A small air pump must hang quietly in a plastic box on a bedside table. The pump weighs 68 g. Its head is 27 mm across and 27 mm long, followed by a motor 24.4 mm across and 31 mm long. Two posts, 6 mm across, stand 22 mm to each side of the pump's axis, in a plane 7 mm behind the step between head and motor. Ledges beside them lie 1.5 mm below the axis, and the post tops 1.1 mm above it, each closed by a 9 mm washer. The box's floor is 19.5 mm below the axis. The motor's rear must stay open for its terminals. 5,000 mounts are needed a year.

The pump's hum must not reach the box, so only rubber may touch both. I mould a single EPDM sleeve, 32 mm across and 30 mm long, with an ear on each side.

Its bore is stepped like the pump: 26.3 mm over the last 8 mm of the head and 23.7 mm over 22 mm of the motor. Each is 0.7 mm under size, about 3% of stretch, which grips without glue. The step stops the pump from creeping toward the motor's end. Motor terminals and some 9 mm of the can stay free.

The ears are 3 mm thick with 6.1 mm holes that drop over the posts. The gap between ledge and washer is 2.6 mm, so the rubber is squeezed by 0.4 mm and no more, however hard the screw is driven.

CAD program (FreeCAD, mm):

```python
"""Pump sleeve."""

import FreeCAD as App
import Part
from FreeCAD import Vector

BOSS = 6
PUMP_Y = 4
PUMP_D = 27
HEAD_L = 27
MOTOR_D = 24.4
SLEEVE_Y, SLEEVE_L, SLEEVE_D, SLEEVE_GRIP, EAR_REACH, EAR_T = 38, 30, 32, 0.7, 22, 3
EAR_W = 12


def slot(z, length, width, height):
    r = width / 2
    x = length / 2 - r
    wire = Part.Wire([
        Part.LineSegment(Vector(-x, -r, z), Vector(x, -r, z)).toShape(),
        Part.Arc(Vector(x, -r, z), Vector(x + r, 0, z), Vector(x, r, z)).toShape(),
        Part.LineSegment(Vector(x, r, z), Vector(-x, r, z)).toShape(),
        Part.Arc(Vector(-x, r, z), Vector(-x - r, 0, z), Vector(-x, -r, z)).toShape(),
    ])
    return Part.Face(wire).extrude(Vector(0, 0, height))


def bore(start, way, length, d):
    return Part.makeCylinder(d / 2, length, Vector(*start), Vector(*way))


step = PUMP_Y + HEAD_L - SLEEVE_Y
sleeve = Part.makeCylinder(SLEEVE_D / 2, SLEEVE_L, Vector(0, -SLEEVE_L / 2, 0), Vector(0, 1, 0))
sleeve = sleeve.fuse(slot(-EAR_T / 2, 2 * EAR_REACH + EAR_W, EAR_W, EAR_T)).removeSplitter()
sleeve = sleeve.cut(bore((0, -SLEEVE_L / 2, 0), (0, 1, 0), SLEEVE_L, MOTOR_D - SLEEVE_GRIP))
sleeve = sleeve.cut(bore((0, step, 0), (0, -1, 0), SLEEVE_L, PUMP_D - SLEEVE_GRIP))
for x in (EAR_REACH, -EAR_REACH):
    sleeve = sleeve.cut(bore((x, 0, -EAR_T), (0, 0, 1), 2 * EAR_T, BOSS + 0.1))

result = sleeve.removeSplitter()
Part.show(result)
```
